- Job: covers a micro servo's gears, carries the upper output bearing and holds the servo to its tray.
- Datum: seam and tray face z = 0, case centre x = 0. Output axis x = 5.4, gear pin x = -0.6.
- Tray: two 2 mm screws at x = ±14; body room 36 x 14.
- Case below: a 0.7 high lip, 20.7 x 9.7 outside. Four 1 mm thread-forming screws at (±10.05, ±4.75) reach z = 3.2.
- On the pin (1.2, top z = 10.5): wheels up to 9.7 across to z = 4.4, then a 3.87 pinion to z = 9.2, needing 0.2 of float.
- On the output axis: wheels 10.06 across to z = 2.15 and 9.7 across from 4.65 to 9.05, a 6.1 collar to 9.2, then a 4.92 journal.
- Output lug: radius 3.2 to 4.85, 30 degrees wide, top z = 9.9, facing +x at neutral. Stop it 95 degrees each way against 0.147 N m.
- Journal load: 42 N.
- Damp hull. 500,000 a year.

Higher up, the gears need room only round the output axis and the small pinion, so the roof stays at 7 and a round turret with a narrow lobe rises to 11. It is one ABS moulding with the ears on it, open at the seam.

The wheels nearly fill the width. I ease the inside to 10.4 mm round them, which leaves walls of 0.8 to 0.9. Turret and lobe walls are also 0.9.

An inner boss makes the 5.0 bearing 1.7 mm long. The 42 N then presses with about 5.5 MPa, and the collar lands under the boss after 0.1 of lift. Two ribs tie the boss to the turret wall and serve as the stops. At stall they see 37 MPa, close to the limit of ABS.

The pin's socket ends 0.35 below the lobe's top, so a 0.4 high pip outside thickens the skin there to 0.75. The 2.3 mm ears have slotted holes, and a 0.25 radius blends their roots.

The model, in build123d:

```python
"""Top cover. z = 0 is the upper seam."""

import math
from build123d import *

LENGTH, WIDTH, CORNER_R, EDGE_R = 22.8, 12.2, 0.5, 0.2
WALL, SIDE_WALL, DRAFT = 1.0, 1.2, 0.5
HIGH_SEAM = 15.5
ROOF = 22.5
TURRET_TOP = 26.5
EAR_SPAN, EAR_T, EAR_R = 32.7, 2.3, 0.6
EAR_PITCH, EAR_TO_OUTPUT, EAR_HOLE, EAR_SLOT = 28, 8.6, 2, 1.1  # 9 g class mounting: two 2 mm screws
ROOF_BEVEL = 0.8
ROOF_T = WALL + 0.15  # a full wall stays under the sunk panel
TURRET_D, LOBE_W, LOBE_BLEND = 11.8, 6.1, 0.8
FOOT_R = 0.25  # blends at the foot of the turret and at the roots of the ears
CEILING = TURRET_TOP - 0.9  # inside the turret
PIP_D, PIP_H = 2.3, 0.4  # boss over the gear pin
PANEL_X, PANEL_L, PANEL_W, PANEL_DEEP = -7.1, 6.3, 10.6, 0.15
DIMPLE_X, DIMPLE_D, DIMPLE_DEEP, DIMPLE_PIP = -6.6, 2.2, 0.3, 0.8
SCREW_INSET, SCREW_BOSS_R = 1.35, 1.3
SCREW_PILOT = 0.8
PILOT_DEEP = 3.8
LEAD_IN, INSIDE_R, PLAY = 0.15, 0.3, 0.15
STAGES = [
    (0.3, 7, 31, 0.7, 20, 5.7),
    (0.25, 9, 40, 1.0, 25, 6),
    (0.35, 8, 26, 2.0, 25, 6),
    (0.4, 7, 22, 4.4, 20, 6),
]
CENTRES = [centres for *_, centres in STAGES]
OUTPUT_X = EAR_PITCH / 2 - EAR_TO_OUTPUT
PIN_X = OUTPUT_X - CENTRES[3]
DECK_GAP, WHEEL_GAP = 0.2, 0.25  # under the first wheel, and between two wheels
WHEEL_Z = [HIGH_SEAM + DECK_GAP + sum(stage[3] + WHEEL_GAP for stage in STAGES[:k]) for k in range(4)]  # undersides of the four wheels
END_FLOAT, THRUST_GAP, PIN_FLOAT = 0.1, 0.05, 0.2  # over the output gear's collar, under its hub, and over the two gears on the pin
PINION_TOP = [WHEEL_Z[2], WHEEL_Z[3] - THRUST_GAP, 24.7]  # of the three compound gears
WHEEL_ROOM, TURRET_ROOM, LOBE_ROOM = 10.4, 10, 4.3  # diameters inside the top cover, clear of the tips when the load takes up the axles' play
PIN_L = 12
PIN_Z = 14
PIN_SOCKET = 1.22
PIN_BOSS_D = 2.6
TURRET_BORE, COLLAR_D, COLLAR_H = 5, 6.1, 0.15  # the collar lands under the turret's bearing with the teeth still its height clear of the stops
COLLAR_TOP = WHEEL_Z[3] + STAGES[3][3] + COLLAR_H
LUG_ANGLE = 30
STOP_ANGLE = 30
TRAVEL, OVERTRAVEL = 90, 5  # each way from neutral: commanded, and further to the stops
SCREW_X, SCREW_Y = LENGTH / 2 - SCREW_INSET, WIDTH / 2 - SCREW_INSET
SCREWS = [(i * SCREW_X, j * SCREW_Y) for i in (-1, 1) for j in (-1, 1)]
UP = (Align.CENTER, Align.CENTER, Align.MIN)
DOWN = (Align.CENTER, Align.CENTER, Align.MAX)


def level(z):
    return Plane.XY.offset(z)


def polar(radius, degrees):
    return radius * math.cos(math.radians(degrees)), radius * math.sin(math.radians(degrees))


def edges_at(builder, z):
    return builder.edges().filter_by(lambda e: abs(e.bounding_box().min.Z - z) + abs(e.bounding_box().max.Z - z) < 1e-3)


def rim(builder, d, z):
    """The round edges of diameter d at height z."""
    return edges_at(builder, z).filter_by(GeomType.CIRCLE).filter_by(lambda e: abs(2 * e.radius - d) < 0.01)


def sector(inner, outer, start, end, z, x=0):
    with BuildSketch(level(z)) as outline:
        with BuildLine(Location((x, 0))):
            CenterArc((0, 0), outer, start, end - start)
            CenterArc((0, 0), inner, start, end - start)
            Line(polar(inner, start), polar(outer, start))
            Line(polar(inner, end), polar(outer, end))
        make_face()
    return outline.sketch


def room_outline(z, inset=0):
    """The inside of a shell, round its four screw bosses."""
    with BuildSketch(level(z)) as outline:
        Rectangle(LENGTH - 2 * (WALL + inset), WIDTH - 2 * (SIDE_WALL + inset))
        with Locations(*SCREWS):
            Circle(SCREW_BOSS_R + inset, mode=Mode.SUBTRACT)
        fillet(outline.vertices(), INSIDE_R)
    return outline.sketch


def turret_outline(z, round_d, lobe_w, blend):
    with BuildSketch(level(z)) as outline:
        with Locations((OUTPUT_X, 0)):
            Circle(round_d / 2)
        SlotCenterPoint(((PIN_X + OUTPUT_X) / 2, 0), (PIN_X, 0), lobe_w)
        fillet(outline.vertices().filter_by(lambda v: PIN_X + 0.1 < v.X < OUTPUT_X and abs(v.Y) > 1), blend)
    return outline.sketch


roof, top, ceiling = ROOF - HIGH_SEAM, TURRET_TOP - HIGH_SEAM, CEILING - HIGH_SEAM
lean = math.tan(math.radians(DRAFT))
with BuildPart() as turret:
    skirt = FOOT_R + EDGE_R / 4
    extrude(turret_outline(roof - WALL / 2, TURRET_D + 2 * skirt, LOBE_W + 2 * skirt, LOBE_BLEND - skirt), WALL / 2)
    rim_of_skirt = edges_at(turret, roof)
    extrude(turret_outline(roof, TURRET_D, LOBE_W, LOBE_BLEND), top - roof, taper=DRAFT)
    fillet(edges_at(turret, roof) - rim_of_skirt, FOOT_R)
    fillet(edges_at(turret, top), EDGE_R)
    with BuildSketch():
        RectangleRounded(LENGTH, WIDTH, CORNER_R)
    extrude(amount=top, taper=DRAFT, mode=Mode.INTERSECT)
with BuildPart() as ears:
    with BuildSketch():
        RectangleRounded(EAR_SPAN, WIDTH, EAR_R)
    extrude(amount=EAR_T, taper=DRAFT)
    with BuildSketch() as slots:
        for side in (-1, 1):
            with Locations((side * EAR_PITCH / 2, 0)):
                Circle(EAR_HOLE / 2)
            with Locations((side * EAR_SPAN / 2, 0)):
                Rectangle(EAR_SPAN - EAR_PITCH, EAR_SLOT)
    extrude(slots.sketch, EAR_T, mode=Mode.SUBTRACT)
    fillet(ears.edges().filter_by(lambda e: abs(abs(e.center().Y) - EAR_SLOT / 2) + abs(e.center().Z - EAR_T / 2) < 0.01), INSIDE_R)
    fillet(edges_at(ears, EAR_T), EDGE_R)
    with BuildSketch(Plane.XZ) as roots:
        blend_span = LENGTH + 2 * (FOOT_R - (EAR_T + FOOT_R) * lean)
        with Locations((0, EAR_T + FOOT_R)):
            Rectangle(blend_span, FOOT_R, align=(Align.CENTER, Align.MAX))
            with GridLocations(blend_span, 0, 2, 1):
                Circle(FOOT_R, mode=Mode.SUBTRACT)
    extrude(roots.sketch, WIDTH / 2 - CORNER_R, both=True)
with BuildPart() as cover:
    with BuildSketch():
        RectangleRounded(LENGTH, WIDTH, CORNER_R)
    extrude(amount=roof, taper=DRAFT)
    fillet(edges_at(cover, roof), EDGE_R)
    with BuildSketch(Plane.XZ):
        with Locations((-LENGTH / 2, roof)):
            Polygon((0, -ROOF_BEVEL), (ROOF_BEVEL, 0), (0, 0), align=None)
    extrude(amount=WIDTH, both=True, mode=Mode.SUBTRACT)
    add(ears.part)

    # Turret and lobe on their blend, and the boss over the gear pin
    add(turret.part)
    with Locations((PIN_X, 0, top)):
        Cylinder(PIP_D / 2, PIP_H, align=UP)
    fillet(edges_at(cover, top + PIP_H), EDGE_R)

    # Sunk panel and dimple in the roof
    with BuildSketch(level(roof)):
        with Locations((PANEL_X, 0)):
            RectangleRounded(PANEL_L, PANEL_W, EDGE_R)
    extrude(amount=-PANEL_DEEP, mode=Mode.SUBTRACT)
    with Locations((DIMPLE_X, 0, roof - PANEL_DEEP - DIMPLE_DEEP)):
        Cone(DIMPLE_D / 2 - DIMPLE_DEEP, DIMPLE_D / 2, DIMPLE_DEEP, align=UP, mode=Mode.SUBTRACT)
        Cone(DIMPLE_PIP / 2, DIMPLE_PIP / 4, DIMPLE_DEEP, align=UP)

    # Gear room, eased beside the wheels
    extrude(room_outline(0), roof - ROOF_T, taper=DRAFT, mode=Mode.SUBTRACT)
    for x in (PIN_X, OUTPUT_X):
        with BuildSketch():
            with Locations((x, 0)):
                Circle(WHEEL_ROOM / 2)
        extrude(amount=roof - ROOF_T, taper=DRAFT, mode=Mode.SUBTRACT)
    extrude(turret_outline(roof - ROOF_T, TURRET_ROOM, LOBE_ROOM, LOBE_BLEND), ceiling - roof + ROOF_T, taper=DRAFT, mode=Mode.SUBTRACT)
    with Locations((DIMPLE_X, 0, roof - ROOF_T)):
        Cone(DIMPLE_D / 2 - DIMPLE_DEEP, DIMPLE_D / 2, DIMPLE_DEEP, align=DOWN)

    # The journal's bearing, the travel stops that tie it to the wall, the pin's seat and the screws' pilots
    bearing, seat = COLLAR_TOP + END_FLOAT - HIGH_SEAM, PINION_TOP[2] + PIN_FLOAT - HIGH_SEAM
    with Locations((OUTPUT_X, 0, bearing)):
        Cylinder(COLLAR_D / 2, ceiling - bearing, align=UP)
        Cylinder(TURRET_BORE / 2, top - bearing, align=UP, mode=Mode.SUBTRACT)
    stop = TRAVEL + OVERTRAVEL + LUG_ANGLE / 2
    for start in (stop, -stop - STOP_ANGLE):
        extrude(sector(COLLAR_D / 2 - EDGE_R, TURRET_ROOM / 2 + EDGE_R, start, start + STOP_ANGLE, bearing, OUTPUT_X), ceiling - bearing, dir=(0, 0, 1))
    with Locations((PIN_X, 0, seat)):
        Cylinder(PIN_BOSS_D / 2, ceiling - seat, align=UP)
        Cylinder(PIN_SOCKET / 2, PIN_Z + PIN_L + PLAY - HIGH_SEAM - seat, align=UP, mode=Mode.SUBTRACT)
    with Locations(*SCREWS):
        Cylinder(SCREW_PILOT / 2, PILOT_DEEP, align=UP, mode=Mode.SUBTRACT)
    chamfer(rim(cover, PIN_SOCKET, seat) + rim(cover, TURRET_BORE, bearing) + rim(cover, SCREW_PILOT, 0), LEAD_IN)

result = cover.part
```
